Lower half of the case for a toy quadcopter's plug-in battery, handled by children and charged outside the craft. Datum: on the seated battery's middle line, 0.6 mm from its middle on the side away from the connector, at the height of the floor under the craft; x toward the connector, z up.

- Bay: floor at z 2.7, 23 mm wide there; an end wall stops the case at x 22.7.
- Upper half: meets this one at z 8.6, outline 44.2 x 22.8 mm with 2 mm corners, with locating lips 0.8 mm deep at both ends.
- Cell: 32 x 20 x 7 mm, from x -19.3, with two 1.3 mm leads at y ±3.75 and a 0.6 mm lead above the one at y -3.75.
- Connector socket: 14 x 5 x 5 mm, face at x 21.55, centred at z 9.15. A header's five blades, 10.6 mm across in all and 3 mm high, plug into it, and the socket must not shift under that push.
- The case may be dropped from 1 m.
- 100,000 a year.

The two halves must become one closed case that a child can't open. ABS can be cemented, so I mould this half in ABS with 1.05 mm walls, parted at the seam.

It is a tray 5.8 mm high. The cell lies on its floor. At the connector's end, corner posts stand round the socket with about 0.1 mm a side (their draft opens it from 0.08 mm at the socket's underside to 0.12 mm at their tops), and two ribs carry it at the right height. The posts run up past the seam to z 10.15, so they take the plugging force behind the socket.

A cross wall at x 13 keeps the cell off the socket's solder tails. Two notches, 1.52 mm wide at the wall's top and 1.45 mm at the bottom, let the leads through. The nose wall is open at the top over 12.4 mm, which is the lower part of the opening for the header's blades; the upper half has the rest. The bottom edges are rounded by 0.6 mm.

The model, in CadQuery:

```python
"""Battery base."""

import cadquery as cq

DRAFT = 1
PLAY = 0.1
INSIDE_ROUND = 0.25
FLOOR_Z = 13  # underside of the craft's frame, over the battery
CELL_L = 32
CELL_T = 7
CELL_BACK = -19.3
CELL_ROOM = 0.9  # over the cell: 0.1 of tape, and 11% for it to swell
PACK_W = 22.8
PACK_BACK = -21.5
PACK_NOSE = 22.7
PACK_CORNER = 2
PACK_WALL = 1.05
PACK_TOP, PACK_SEAM = FLOOR_Z - 2 * PLAY, 8.6
PACK_Z = PACK_TOP - 2 * PACK_WALL - CELL_T - CELL_ROOM
POLE_PITCH = 2.5
SOCKET_W = 14
SOCKET_L = 5
SOCKET_H = 5
HEADER_W = 12.4
POLE_Z = PACK_TOP - PACK_WALL - PLAY - SOCKET_H / 2
POLE_LEAD_Y = 1.5 * POLE_PITCH  # each heavy lead is soldered between two tails
SOCKET_FACE = PACK_NOSE - PACK_WALL - PLAY


def oblong(x0, x1, y0, y1, z0, z1, slope=DRAFT, radius=0):
    """The oblong at height z0, drawn up or down to z1 and narrowing by that draft."""
    plan = cq.Sketch().rect(x1 - x0, y1 - y0)
    if radius:
        plan = plan.vertices().fillet(radius).reset()
    return (
        cq.Workplane("XY", origin=((x0 + x1) / 2, (y0 + y1) / 2, z0))
        .placeSketch(plan)
        .extrude(z1 - z0, taper=slope)
    )


def pack_body(z, inset=0):
    """The pack's plan, drawn down from the seam to that height."""
    half = PACK_W / 2 - inset
    return oblong(PACK_BACK + inset, PACK_NOSE - inset, -half, half, PACK_SEAM, z, radius=PACK_CORNER - inset)


def blade_window(z):
    """Half of the opening in the battery's nose, from the seam to that height."""
    return oblong(SOCKET_FACE - 1, PACK_NOSE + 0.5, -HEADER_W / 2, HEADER_W / 2, PACK_SEAM, z)


def pack_fittings():
    """The socket's cradle, which leaves it 0.1 of play each way, and the wall between its tails and the cell."""
    floor, back, half, wall = PACK_Z + PACK_WALL, SOCKET_FACE - SOCKET_L - 0.05, SOCKET_W / 2 + 0.05, CELL_BACK + CELL_L + 0.3
    rib = PACK_WALL + 0.2
    fittings = oblong(wall, wall + rib, -half - rib, half + rib, floor, POLE_Z + 1.5, 0.6)
    for s in (1, -1):
        # for the cell's leads
        fittings = fittings.cut(
            oblong(wall - 0.5, wall + rib + 0.1, s * POLE_LEAD_Y - 0.8, s * POLE_LEAD_Y + 0.8, PACK_TOP, POLE_Z - 0.8)
        )
    for s in (1, -1):
        end = oblong(back - rib, back, *sorted((s * (half - 1.2), s * (half + rib))), floor, POLE_Z + 1, 0.6)
        side = oblong(back - rib, SOCKET_FACE + 0.5, *sorted((s * half, s * (half + rib))), floor, POLE_Z + 1, 0.6)
        rest = oblong(back + 0.5, SOCKET_FACE + 0.5, *sorted((s * 3, s * (3 + rib))), floor, POLE_Z - SOCKET_H / 2, 0.6)
        fittings = fittings.union(end.union(side)).union(rest)
    return fittings


def pack_base_room():
    return (
        pack_body(PACK_Z + PACK_WALL, PACK_WALL)
        .faces("<Z").edges().fillet(INSIDE_ROUND)
        .union(blade_window(POLE_Z - SOCKET_H / 2 + 0.4))
    )


def make_battery_base():
    fittings = pack_fittings().cut(
        oblong(SOCKET_FACE + 0.05, PACK_NOSE, -PACK_W, PACK_W, PACK_SEAM, PACK_TOP, 0)
    )
    return (
        pack_body(PACK_Z)
        .faces("<Z").edges().fillet(0.6)
        .cut(pack_base_room())
        .union(fittings)
    )


result = make_battery_base()
```
